- Two of these hold a 100 W servo's steel mounting plate 23 mm behind a reducer's carrier.
- One M3 screw runs through each: plate, post, carrier, then into the reducer.
- The plate has slots 3.4 wide, so that the motor can be drawn back to tension its belt.
- The back of that belt passes 4.7 mm from each screw's centre.
- Belt pull: 28 N at rated torque, in a plane 7 mm from the carrier's face.
- Screw preload: about 2 kN.
- Closed, dry housing.
- Yearly need: 80.

The belt decides the diameter. Its back runs 4.7 mm from the screw's centre, so a post of 7 leaves 1.2 mm.

The length is 23, with both ends faced square, because the two posts together keep the motor's shaft parallel to the reducer. The bore is 3.4, a normal clearance for M3.

The weakest place is the end on the slotted plate. After the 0.3 mm chamfers and the slot, about 10.8 mm² of face remain. A preload of 2 kN presses it with 185 MPa, and 6061-T6 yields at about 276. The belt's own 28 N hardly counts beside that.

It is a plain piece from bar: turned, drilled and parted off.

CAD program (CadQuery, mm):

```python
"""Roll motor post."""

import cadquery as cq

ROLL_POST = 23
CLEAR = {3: 3.4, 4: 4.5, 5: 5.5, 6: 6.6, 8: 9, 10: 11}

result = (
    cq.Workplane("XY")
    .circle(7 / 2)
    .circle(CLEAR[3] / 2)
    .extrude(ROLL_POST)
    .faces("<Z or >Z")
    .edges()
    .chamfer(0.3)
)
```
